An ultrasonic sensor looks out through the front wall of an indoor robot, and a surround must close the window around its two eyes. The wall is white ABS, 3 mm thick, curved to about 249 mm radius, and leans out by 2.2° towards the top. Its window is a lying racetrack shape, 58 × 30 mm in the plane that touches the wall's skin at the middle, and narrows inwards by 40° on every edge. The eyes are 16 mm across, 23 mm apart, level with the window's centre, and their flat faces lie 0.9 mm behind the skin's middle; nothing may touch them or stand in front of them. The sensor is screwed to bosses inside the wall, with 0.25 mm of play sideways in its screw holes. Staff wipe the wall with a wet cloth. 1,000 a year.

The wall is ABS, so the bezel is too: both bond with the same adhesive and grow alike when warm. It is injection moulded in black, and two core pins form the eye holes.

Its edge follows the window's 40° bevel, 0.03 mm smaller for the glue, so it centres itself when pressed in from outside. A bevel run out to the face would end in a feather edge; a straight land blunts it, about 1 mm wide on top and 0.7 mm at the ends, though it runs out along the lower edge.

The outer face follows the wall's curve but lies 0.6 mm below the skin, so a cloth or a chair doesn't catch its edge. The back is level with the wall's inside, which makes it 2.4 mm thick. The eye holes are 17 mm at the face and widen inwards, which gives the eyes 0.5 mm all round and leaves 6 mm of bezel between the holes. Holes of 16.3 mm would leave less than 0.2 mm all round at the face, and the sensor's screws have 0.25 mm of play, so an eye could end up touching the bezel. The eyes' faces are level with the bezel's to about half a millimetre, so no high rim shades the sound.

The model, in CadQuery:

```python
"""Sonar bezel, where it sits in the robot: z is the axis of the wall's curve and counts up from the floor.
It looks towards -y; the window's centre is at x = 0, z = 284, and the wall's skin there at y = -248.9."""

import math
import cadquery as cq

WALL = 3
DRAFT = 0.6
BASE_R = 250
WAIST_R = 248  # the wall's radius at its lower edge, BAND_Z; it grows to BASE_R at BASE_TOP
BAND_Z = 261
BASE_TOP = 313
OVAL_W, OVAL_H, OVAL_Z, OVAL_SUNK = 56, 30, 284, 0.6
OVAL_BEVEL = 40
SONAR_D, SONAR_PITCH = 16, 23
SIDES = (-1, 1)


def slope(degrees):
    return math.tan(math.radians(degrees))


def base_r(z):
    """The base's radius at a height."""
    return WAIST_R + (BASE_R - WAIST_R) * (z - BAND_Z) / (BASE_TOP - BAND_Z)


def oval(grow=0.0):
    """The bevelled window through the wall; grow widens it on every edge."""
    inner, outer = 2 * WALL + 1, -2
    less_inner, less_outer = (2 * (depth * slope(OVAL_BEVEL) - grow) for depth in (inner, outer))
    return (
        cq.Workplane("XZ", origin=(0, inner - base_r(OVAL_Z), OVAL_Z))
        .slot2D(OVAL_W + 2 - less_inner, OVAL_H - less_inner)
        .workplane(offset=inner - outer)
        .slot2D(OVAL_W + 2 - less_outer, OVAL_H - less_outer)
        .loft(ruled=True)
    )


def band_skin(inset):
    """The wall's outside, moved inward."""
    return (
        cq.Workplane("XZ")
        .polyline([(0, BAND_Z), (WAIST_R - inset, BAND_Z), (BASE_R - inset, BASE_TOP), (0, BASE_TOP)])
        .close()
        .revolve(360, (0, 0, 0), (0, 1, 0))
    )


def oval_plug(eyes=()):
    """What fills the window, before its outer face is cut; a narrow land blunts the bevel."""
    plug = (
        cq.Workplane("XZ", origin=(0, -(BASE_R - 3 * WALL), OVAL_Z))
        .slot2D(OVAL_W - 2.6, OVAL_H - 2)
        .extrude(3 * WALL)
        .intersect(oval(-0.03))
        .cut(band_skin(WALL))
    )
    r = (SONAR_D + 1) / 2  # 0.5 all round, for the play in the sensor's screw holes
    length = 3 * WALL
    for x in eyes:
        eye = cq.Solid.makeCone(
            r, r + length * slope(DRAFT), length, cq.Vector(x, -BASE_R - 1, OVAL_Z), cq.Vector(0, 1, 0)
        )
        plug = plug.cut(cq.Workplane(obj=eye))
    return plug


SONAR_EYES = [s * SONAR_PITCH / 2 for s in SIDES]

result = oval_plug(SONAR_EYES).intersect(band_skin(OVAL_SUNK))
```
